This part pulls a 0.2 mm plastic carrier tape through a pipetting head. One turn must advance it exactly 72 mm. Each head has two, so 300 are needed a year.

Datum: the centre line of the tape's holes; distances run along the part's axis, toward the drive.
- Holes: every 4.5 mm, 1.7 mm along the tape and 1.6 across.
- Steel wires lie across the tape on the side of this part, midway between holes. They end at 4.4 mm, and their tops are 0.7 mm above the tape's middle plane.
- Two ball bearings of 5 mm bore: inner rings from 24.2 to 28.2 and from 31.3 to 35.3 mm.
- A pulley of 5 mm bore, held by a set screw, from 35.3 to 50.3 mm.
- On one of the two, a hand wheel with an M5 x 8 stud screws into the tape end, on the axis.
- Behind the tooth row, a fixed guide leaves a radius of 12 mm.
- The tape runs on a fixed plate. A groove in it for the teeth is 1.6 mm deep and reaches 1.8 mm to each side of the datum.
- Drive torque: 120 N mm at most. Wiped with ethanol.

Sixteen teeth at 4.5 mm make 72 mm a turn, so the tape's middle runs at a radius of 72 / 2π = 11.46 mm. At 120 N mm the pull is only 10.5 N, and accuracy decides the design. Teeth and shaft are therefore one piece of 303 stainless, turned from bar, with the teeth milled afterwards.

The teeth are 1.2 mm thick and about 1.5 mm wide at the tape, which leaves play in the 1.7 x 1.6 mm holes. They taper to 0.6 mm at the tip to enter easily, and stand 1 mm beyond the tape.

Behind them a drum of 10.6 mm radius passes 0.16 mm over the wires, so the tape cannot lift off the teeth. The body then steps down to 12 mm diameter, and to a 6.4 mm shoulder that meets only the bearing's inner ring. A 4.99 mm journal carries both bearings and the pulley. The front end has a blind M5 thread, on both so that they are one part.

The model, in build123d:

```python
"""Sprocket. z runs along its axis toward the drive, from the front face of the teeth, 0.6 mm before the centre line of the tape's holes."""

from math import cos, pi, sin
from build123d import *

DOWN = (0, 0, -1)
CUT = Mode.SUBTRACT
PITCH = {2: 0.4, 2.5: 0.45, 3: 0.5, 4: 0.7, 5: 0.8}
WELL_PITCH = 4.5
TIPS = [(k - 7.5) * WELL_PITCH for k in range(16)]
WALL_Y = 32
SPROCKET_Y = 6.4
TOOTH_T = 1.2
DRUM_R = 10.6


def seat(point, way, x_dir=None):
    """A place at point whose z axis points along way."""
    return Location(Plane(point, x_dir=x_dir, z_dir=way))


ORIGIN = Location()


def outline(corners, mode=Mode.ADD):
    """A polygon of (u, v) or (u, v, corner radius)."""
    face = Face(Wire.make_polygon([c[:2] for c in corners]))
    for u, v, radius in (c for c in corners if c[2:] and c[2]):
        face = face.fillet_2d(radius, [face.vertices().sort_by_distance((u, v, 0))[0]])
    add(face, mode=mode)


def rod(d, z0, z1, places=(ORIGIN,), mode=Mode.ADD):
    with Locations(*[p * Pos(0, 0, (z0 + z1) / 2) for p in places]):
        Cylinder(d / 2, abs(z1 - z0), mode=mode)


def bore(d, z0, z1, places=(ORIGIN,)):
    rod(d, z0, z1, places, CUT)


def thread(d, z0, tip, places):
    """A blind thread for a screw that reaches down to tip, with room for the tap."""
    bore(d, z0, tip - 1.6 * PITCH[d], places)
    bore(d - PITCH[d], z0, tip - 3.2 * PITCH[d], places)


SPROCKET_PROFILE = [(2.2, 50), (2.495, 49.7), (2.495, WALL_Y - 0.8 - SPROCKET_Y), (3.2, WALL_Y - 0.8 - SPROCKET_Y), (3.2, 23), (6, 23), (6, 5),
                    (DRUM_R, 5), (DRUM_R, TOOTH_T), (12.6, TOOTH_T), (12.6, 0)]

tooth = [(10.4, -0.85, 0.65), (11.6, -0.75), (12.55, -0.3), (12.55, 0.3), (11.6, 0.75), (10.4, 0.85, 0.65)]
with BuildPart() as p:
    with BuildSketch(Plane.XZ):
        outline([(0, 50), *SPROCKET_PROFILE[:-2], (0, TOOTH_T)])
    revolve(axis=Axis.Z)
    with BuildSketch():
        turns = [2 * pi * k / len(TIPS) for k in range(len(TIPS))]
        outline([(u * cos(a) - v * sin(a), u * sin(a) + v * cos(a), *r) for a in turns for u, v, *r in tooth])
    extrude(amount=TOOTH_T)
    thread(5, 0, -8, [seat((0, 0, 0), DOWN)])

result = p.part
```
